The fixed body of a ceiling-hung robot, 200 a year, for a dusty hall. Datum: the robot's axis, with z 0 in the plane of three shoulder axes. These lie horizontal and tangential, 140 mm out, at 90°, 210° and 330°; t runs along each from the arm's mid-plane. One wall per shoulder takes a reducer (flange at t 54, pilot 90, eight M5 on 109) and, on the arm's side at t 45, a 136 mm stop ring with four M5 and two 10 mm dowels on that circle. A blow there brings 1,070 N m. On the same circle a 6 mm pin clocks the reducer, and another, put in by hand, sets the arm level. A cover closes each drive at t 155, on four M4. The frame's face is z 141: M16 pairs on 600, 12.8° and 24.3° past each heading, a 10 mm dowel between. On top, at z 139: a cap (four M4 on 132), two connectors (83 x 32) 100 out, three M12 eyebolts 212 out. An M6 there takes the frame's earth strap, and three M3 on 91 carry the encoder board under the cap. Leads run inside, to five M4 earth lugs and to two M16 x 1.5 sockets in the deck's floor. These feed axis 4, the tool's rotation, by leads that a clip (M4) holds under the deck.

Three drives must agree with each other and with the frame, and the leads need a closed way between them. One A356 sand casting does both: a single core leaves three housings and the hollow deck that joins them. The mould parts at z 119, under the pads, and the outside has draft from there.

Each drive wall is cast thick and milled on both faces to 9 mm, from t 45 to 54, so reducer and ring sit on true faces. The bore centres the reducer, whose nose centres the ring. The ring's dowels are a press fit there, and carry the blow past the screws. Each reaches 8.5 mm into the wall, the last 1 mm of it chamfered, and so presses on 7.5 mm with 9.8 kN, or 131 N/mm². A356 yields at some 85 as cast and at 165 or more in T6, so the casting must be heat-treated to T6 before it is milled.

The pads are 22 mm thick. Each has a reamed 10 mm hole between its bolts. These holes index the milling of the drive seats, then dowel the robot to its frame, so both come from one datum.

Bosses hang from the deck's roof under the M4, M6 and M12 threads and keep them blind, so no dust enters by a screw.

The part in CadQuery (millimetres):

```python
"""Base."""

import math
import cadquery as cq

HEADINGS = (210, 330, 90)  # of arms 1, 2 and 3
SHOULDER_R = 140
PITCH = {3: 0.5, 4: 0.7, 5: 0.8, 6: 1, 8: 1.25, 10: 1.5, 12: 1.75, 16: 1.5}  # M16 is the bulkhead sockets' fine thread
TAP_DRILL = {3: 2.5, 4: 3.3, 5: 4.2, 6: 5, 8: 6.8, 10: 8.5, 12: 10.2, 16: 14.5}
LEAD_IN = 0.5
PIN_PRESS = 0.02  # comes off the hole for a diamond pin's shank, by an undersize reamer
PARTING_Z, DECK_Z, PAD_Z = 119, 139, 141
WALL = 8
WALL_T, WALL_IN_T, MOUTH_T = 39.5, 57, 155  # a housing's two wall faces, and its open end
HOUSING = [(254.5, PARTING_Z, 0), (0, PARTING_Z, 0), (2, 66, 20), (48, 15, 20), (50, -22, 15), (142, -98, 8), (188, -91, 220), (229, -76, 6), (251.5, 30, 900)]
HOUSING_ROOM = [(246, 130, 6), (8, 130, 6), (10, 69, 14), (56, 18, 26), (57.5, -18.5, 9), (143.5, -90, 6), (186, -83, 200), (222, -70, 5), (243.5, 30, 850)]
DECK_R, DECK_LOW_Z = 134, 75  # the hollow deck between the housings
PAD = [(326, WALL_T, 18), (302, 150, 10), (254.5, 152, 3)]
PAD_FACE = [(268, 30, 0), (340, 30, 0), (340, 160, 0), (235, 160, 0)]  # the raised seat
PAD_CIRCLE, PAD_HOLE_ANGLES, PAD_HOLE_D = 600, (12.8, 24.3), 17.5  # for M16 bolts
DATUM_D, DATUM_DEPTH = 10, 12  # a reamed hole in each pad: it indexes the drive seats and dowels the robot to its frame
WALL_EDGE = 2
PRINT_T = 190  # end of the core prints
EYE_AT, EARTH_AT = (201, 68), (221, 140)
EYE_BOSS_D, EYE_BOSS_Z, EYE_THREAD_L, DECK_THREAD_L, COVER_THREAD_L = 26, 106, 23, 10, 12
DECK_BOSS_D, DECK_BOSS_Z, BOSS_BLEND = 12, 123, 2.5  # they keep the deck's outside threads blind
OPENING_D = 76  # under the cap
EARTH_RAIL, EARTH_RAIL_Z, EARTH_THREAD_L = (54, 14), 92, 9  # a rib in the middle of the deck's floor, under the opening
EARTH_LUGS, EARTH_LUG_PITCH = 5, 10  # one for each earth conductor
BULKHEAD_AT = (-21, 14)  # the two sockets of axis 4 lie beside the rib
CLIP_POST_AT, CLIP_POST_D, CLIP_POST_Z = (63, 17), 14, 53  # under the deck, for the clip that relieves their plugs
SEAT_T, SEAT_D = 54, 121  # for the reducer's flange
RING_SEAT_T, RING_SEAT_D = 45, 141
LUG_D, LUG_L = 16, 20  # behind the cover screws
COVER_SCREWS = [(241, 125), (124, 125), (221, -68.5), (11, 125)]
CAP_HEADING = 150  # the cap's screw angles count from it
CAP_SCREW_CIRCLE = 132
CAP_SCREW_ANGLES = (45, 135, 225, 315)
CONNECTOR_R, CONNECTOR_HEADINGS = 100, (240, 60)  # encoders in front, power behind
CONNECTOR_SCREWS, CONNECTOR_CUT = (83, 32), (66, 35, 5.5)  # size 10B bulkhead housing
BOARD_SCREW_CIRCLE, BOARD_SCREW_ANGLES = 91, (30, 150, 270)
REDUCER_D = 90
REDUCER_CIRCLE = 109
REDUCER_SCREW, REDUCER_SCREW_ANGLES = 5, range(28, 360, 45)
BETWEEN_SCREWS = [(a + 22.5) % 360 for a in REDUCER_SCREW_ANGLES]  # the wall's other holes lie under the reducer's flange, which closes them
RING_SCREW_ANGLES, RING_DOWEL_ANGLES = [BETWEEN_SCREWS[k] for k in (0, 6)], [BETWEEN_SCREWS[k] for k in (2, 4)]  # two of the ring's screws, and its dowels
REDUCER_DOWEL_ANGLE, ZERO_ANGLE = BETWEEN_SCREWS[1], BETWEEN_SCREWS[7]
RING_BOLT_ANGLES = (108, BETWEEN_SCREWS[3])
RING_DOWEL = (10, 24)
RING_DOWEL_SEAT = RING_DOWEL[0] - 0.03  # in the wall, by an undersize dowel reamer: a press fit
REDUCER_DOWEL = (6, 8, 6)  # a diamond pin: it clocks the reducer, which its pilot centres
REDUCER_DOWEL_SEAT = REDUCER_DOWEL[0] - PIN_PRESS  # in the wall
ZERO_D = 6
CLIP_THREAD_L = 8


def polar(r, angle):
    return r * math.cos(math.radians(angle)), r * math.sin(math.radians(angle))


def circle_of(d, angles):
    return [polar(d / 2, a) for a in angles]


def swung(point, angle):
    """A point of the plan, turned about the robot's axis."""
    c, s = polar(1, angle)
    return (point[0] * c - point[1] * s, point[0] * s + point[1] * c, *point[2:])


def threefold(points):
    return [swung(p, a) for a in (0, 120, 240) for p in points]


def across(t):
    """The plane of r and z at t; its normal points away from the motor."""
    return cq.Workplane("XZ", origin=(0, t, 0))


def level(z, heading=0):
    """The plan at a height, with its x along a heading."""
    return cq.Workplane("XY", origin=(0, 0, z)).transformed(rotate=(0, 0, heading))


def facing(at, way):
    return cq.Location(cq.Plane(origin=at, normal=way))


def upright(points, z=0):
    return [cq.Location(cq.Vector(p[0], p[1], z)) for p in points]


def placed(piece, places):
    """Copies of a piece, one at each place."""
    return cq.Workplane("XY").newObject([s.moved(place) for place in places for s in piece.vals()])


def turns(corners):
    """Each corner, with the directions into it and out of it."""
    points = [cq.Vector(c[0], c[1]) for c in corners]
    ahead = [(b - a).normalized() for a, b in zip(points, points[1:] + points[:1])]
    return list(zip(corners, ahead[-1:] + ahead[:-1], ahead))


def rounded(workplane, corners):
    """A closed outline through corners (u, v, radius)."""
    path = []
    for (u, v, radius), p, q in turns(corners):
        corner, half = cq.Vector(u, v), p.getAngle(q) / 2
        run = radius * math.tan(half)
        middle = corner + (q - p).normalized() * (radius / math.cos(half) - radius)
        path.append((radius, corner - p * run, middle, corner + q * run))
    last = path[-1][3]
    outline = workplane.moveTo(last.x, last.y)
    for radius, start, middle, end in path:
        outline = outline.lineTo(start.x, start.y)
        if radius:
            outline = outline.threePointArc((middle.x, middle.y), (end.x, end.y))
    return outline.close()


def inset(corners, by):
    """The outline that lies parallel inside another."""
    inner = []
    for (u, v, radius), p, q in turns(corners):
        shift = cq.Vector(-p.y - q.y, p.x + q.x) * (by / (1 + p.dot(q)))
        inner.append((u + shift.x, v + shift.y, radius and max(radius - math.copysign(1, p.cross(q).z) * by, 1)))
    return inner


def section(*points):
    """A round piece, from its half section (radius, z)."""
    return cq.Workplane("XZ").polyline(points).close().revolve(360, (0, 0, 0), (0, 1, 0))


def drilled(d, depth):
    """A blind hole that runs down from z = 0 and ends in the drill's point."""
    return section((0, 1), (0, -depth - 0.3 * d), (d / 2, -depth), (d / 2, 1))


def tapped(d, depth):
    """A blind thread, drilled two pitches deeper."""
    drill, deep = TAP_DRILL[d], depth + 2 * PITCH[d]
    return section((0, 1), (0, -deep - 0.3 * drill), (drill / 2, -deep), (drill / 2, -depth), (d / 2, -depth), (d / 2, 1))


def seat(d, depth):
    """A flat-bottomed bore with a lead-in."""
    return section((0, 0), (0, -depth), (d / 2, -depth), (d / 2, -LEAD_IN), (d / 2 + LEAD_IN, 0))


CONNECTOR_HOLES = [swung((CONNECTOR_R + v * CONNECTOR_SCREWS[1] / 2, u * CONNECTOR_SCREWS[0] / 2), a) for a in CONNECTOR_HEADINGS for u in (-1, 1) for v in (-1, 1)]
CAP_HOLES = circle_of(CAP_SCREW_CIRCLE, [CAP_HEADING + a for a in CAP_SCREW_ANGLES])
BOARD_HOLES = circle_of(BOARD_SCREW_CIRCLE, BOARD_SCREW_ANGLES)
PAD_HOLES = [p for a in HEADINGS for p in circle_of(PAD_CIRCLE, [a + b for b in PAD_HOLE_ANGLES])]
EYE_HOLES = [swung(EYE_AT, a) for a in HEADINGS]
DATUM_HOLES = circle_of(PAD_CIRCLE, [a + sum(PAD_HOLE_ANGLES) / 2 for a in HEADINGS])
EARTH_HOLE = swung(EARTH_AT, HEADINGS[0])
LUG_HOLES = [swung((0, (k - (EARTH_LUGS - 1) / 2) * EARTH_LUG_PITCH), CONNECTOR_HEADINGS[1]) for k in range(EARTH_LUGS)]
BULKHEAD_HOLES = [swung((BULKHEAD_AT[0], s * BULKHEAD_AT[1]), CONNECTOR_HEADINGS[1]) for s in (-1, 1)]  # power, encoder
CLIP_POST = swung(CLIP_POST_AT, CONNECTOR_HEADINGS[1])
WALL_THREADS = circle_of(REDUCER_CIRCLE, [*REDUCER_SCREW_ANGLES, *RING_SCREW_ANGLES, *RING_BOLT_ANGLES])
RING_DOWEL_HOLES = circle_of(REDUCER_CIRCLE, RING_DOWEL_ANGLES)
REDUCER_DOWEL_AT, ZERO_AT = circle_of(REDUCER_CIRCLE, (REDUCER_DOWEL_ANGLE, ZERO_ANGLE))
SECTORS = [cq.Location(cq.Vector(0, 0, 0), cq.Vector(0, 0, 1), a) for a in HEADINGS]


def housing_outside():
    """A drive housing below the parting, run out to the end of its core print."""
    low = min(c[1] for c in HOUSING) - 2
    draft = (PARTING_Z - low) * math.tan(math.radians(1.1))
    drafted = (
        cq.Workplane("YZ")
        .polyline([(WALL_T, PARTING_Z), (WALL_T + draft, low), (PRINT_T - draft, low), (PRINT_T, PARTING_Z)])
        .close()
        .extrude(2 * SHOULDER_R, both=True)
    )
    return (
        rounded(across(PRINT_T), HOUSING)
        .extrude(PRINT_T - WALL_T + 1)
        .intersect(drafted)
        .faces("<Y")
        .edges()
        .filter(lambda e: e.Center().z < DECK_LOW_Z and (e.Center().x > DECK_R or e.Center().z < 0))
        .fillet(WALL_EDGE)
    )


def clip_post():
    """It hangs under the deck, with draft and a blend at its root."""
    r, root, blend = CLIP_POST_D / 2, CLIP_POST_D / 2 + 1, BOSS_BLEND
    profile = [(0, CLIP_POST_Z, 0), (r, CLIP_POST_Z, 1), (root, DECK_LOW_Z, blend), (root + blend + 1, DECK_LOW_Z, 0), (root + blend + 1, DECK_LOW_Z + 1, 0), (0, DECK_LOW_Z + 1, 0)]
    return rounded(cq.Workplane("XZ"), profile).revolve(360, (0, 0, 0), (0, 1, 0))


def base_outside():
    """Housings, deck and pads as the pattern has them."""
    outer = HOUSING[0][0]
    plan = threefold([(DECK_R, WALL_T, 0), *PAD, (outer, PRINT_T, 0), (0, PRINT_T, 0), (0, DECK_R / math.cos(math.radians(30)), 0)])
    deck = threefold([(DECK_R, MOUTH_T + 15, 0), swung((DECK_R, -100, 0), 120)])
    body = rounded(level(PARTING_Z, HEADINGS[2]), deck).extrude(DECK_LOW_Z - PARTING_Z, taper=2).edges("<Z").fillet(6)

    # blend the housings into the deck, along the edges where they meet
    housings = placed(housing_outside(), SECTORS)
    own_edges = cq.Compound.makeCompound(body.edges().vals() + housings.edges().vals())

    def joins(edge):
        middle = cq.Vertex.makeVertex(*edge.positionAt(0.5).toTuple())
        return middle.z if False else edge.Center().z < PARTING_Z - 1 and middle.distance(own_edges) > 0.01

    body = body.union(housings).edges().filter(joins).fillet(3)
    body = body.union(placed(clip_post(), upright([CLIP_POST])))

    rise = PAD_Z - PARTING_Z
    top = inset(plan, rise * math.tan(math.radians(3)))
    outlines = [rounded(level(z, HEADINGS[2]), c).val() for z, c in ((PARTING_Z, plan), (PAD_Z, top))]
    body = body.union(cq.Workplane(obj=cq.Solid.makeLoft(outlines, True)))

    # the deck lies below the pads' seats
    pad_face = rounded(level(DECK_Z), PAD_FACE).extrude(PAD_Z - DECK_Z)
    sunk = level(DECK_Z).circle(PAD_CIRCLE).extrude(PAD_Z - DECK_Z).cut(placed(pad_face, SECTORS))
    return body.cut(sunk)


def housing_room():
    return rounded(across(MOUTH_T + 5), HOUSING_ROOM).extrude(MOUTH_T + 5 - WALL_IN_T).faces("<Y").edges().fillet(4)


def roof_boss(d, low):
    """It hangs from the roof of the deck, with a blend at its root."""
    r, roof = d / 2, HOUSING_ROOM[0][1]
    profile = [(0, low, 0), (r, low, 0), (r, roof, BOSS_BLEND), (r + BOSS_BLEND + 1, roof, 0), (r + BOSS_BLEND + 1, DECK_Z, 0), (0, DECK_Z, 0)]
    return rounded(cq.Workplane("XZ"), profile).revolve(360, (0, 0, 0), (0, 1, 0))


def base_room():
    """What the core leaves hollow: the three housings and the deck that joins them."""
    chamber = threefold([(DECK_R - WALL, MOUTH_T - WALL, 8), swung((DECK_R - WALL, -76, 8), 120)])
    roof, floor = HOUSING_ROOM[0][1], DECK_LOW_Z + WALL
    lugs = across(MOUTH_T - LUG_L).pushPoints(COVER_SCREWS).circle(LUG_D / 2).extrude(-LUG_L - 6)
    rail = level(EARTH_RAIL_Z + 2, CONNECTOR_HEADINGS[1]).slot2D(*EARTH_RAIL, 90).extrude(-15)
    return (
        rounded(level(floor, HEADINGS[2]), chamber)
        .extrude(roof - floor)
        .edges("<Z or >Z")
        .fillet(4)
        .union(placed(housing_room(), SECTORS))
        .union(level(roof - 1).circle(OPENING_D / 2).extrude(30))
        .cut(placed(roof_boss(EYE_BOSS_D, EYE_BOSS_Z), upright(EYE_HOLES)))
        .cut(placed(roof_boss(DECK_BOSS_D, DECK_BOSS_Z), upright([*CONNECTOR_HOLES, *CAP_HOLES, EARTH_HOLE])))
        .cut(placed(lugs, SECTORS))
        .cut(rail)
        .edges()
        .filter(lambda e: abs(e.Center().z - floor) < 0.1 and math.hypot(e.Center().x, e.Center().y) < OPENING_D / 2)
        .fillet(BOSS_BLEND)
    )


def drive_seat():
    """All that is milled away for one drive and its cover."""
    cut = (
        cq.Workplane("XY")
        .box(360, 45, 320, centered=(True, False, True))
        .translate((SHOULDER_R - 20, MOUTH_T, 0))
        .union(across(SEAT_T).center(SHOULDER_R, 0).circle(SEAT_D / 2).extrude(-10))
        .union(placed(seat(REDUCER_D, SEAT_T - RING_SEAT_T), [facing((SHOULDER_R, SEAT_T, 0), (0, 1, 0))]))
        .union(across(RING_SEAT_T).center(SHOULDER_R, 0).circle(RING_SEAT_D / 2).extrude(10))
    )
    for d, points in ((REDUCER_SCREW, WALL_THREADS), (RING_DOWEL_SEAT, RING_DOWEL_HOLES), (REDUCER_DOWEL_SEAT, [REDUCER_DOWEL_AT]), (ZERO_D, [ZERO_AT])):
        cut = cut.union(across(RING_SEAT_T).center(SHOULDER_R, 0).pushPoints(points).circle(d / 2).extrude(RING_SEAT_T - SEAT_T))
    return cut.union(placed(tapped(4, COVER_THREAD_L), [facing((r, MOUTH_T, z), (0, 1, 0)) for r, z in COVER_SCREWS]))


base = (
    base_outside()
    .cut(base_room())
    .cut(placed(drive_seat(), SECTORS))
    .cut(level(PAD_Z).pushPoints(PAD_HOLES).circle(PAD_HOLE_D / 2).extrude(PARTING_Z - PAD_Z - 1))
    .cut(placed(drilled(DATUM_D, DATUM_DEPTH), upright(DATUM_HOLES, PAD_Z)))
    .cut(placed(seat(DATUM_D, 2 * LEAD_IN), upright(DATUM_HOLES, PAD_Z)))
    .cut(placed(tapped(12, EYE_THREAD_L), upright(EYE_HOLES, DECK_Z)))
)
for a in CONNECTOR_HEADINGS:
    length, width, corner_r = CONNECTOR_CUT
    base = base.cut(level(DECK_Z, a).center(CONNECTOR_R, 0).rect(width, length).extrude(-12).edges("|Z").fillet(corner_r))
for d, holes in ((4, CONNECTOR_HOLES + CAP_HOLES), (3, BOARD_HOLES), (6, [EARTH_HOLE])):
    base = base.cut(placed(tapped(d, DECK_THREAD_L), upright(holes, DECK_Z)))
base = (
    base.cut(level(EARTH_RAIL_Z, CONNECTOR_HEADINGS[1]).rect(EARTH_RAIL[1] + 2, EARTH_RAIL[0] + 2).extrude(3))
    .cut(placed(tapped(4, EARTH_THREAD_L), upright(LUG_HOLES, EARTH_RAIL_Z)))
    .cut(level(DECK_LOW_Z - 1).pushPoints(BULKHEAD_HOLES).circle(8).extrude(WALL + 2))  # M16 x 1.5
    .cut(placed(tapped(4, CLIP_THREAD_L), [facing((*CLIP_POST, CLIP_POST_Z), (0, 0, -1))]))
)

result = base
```
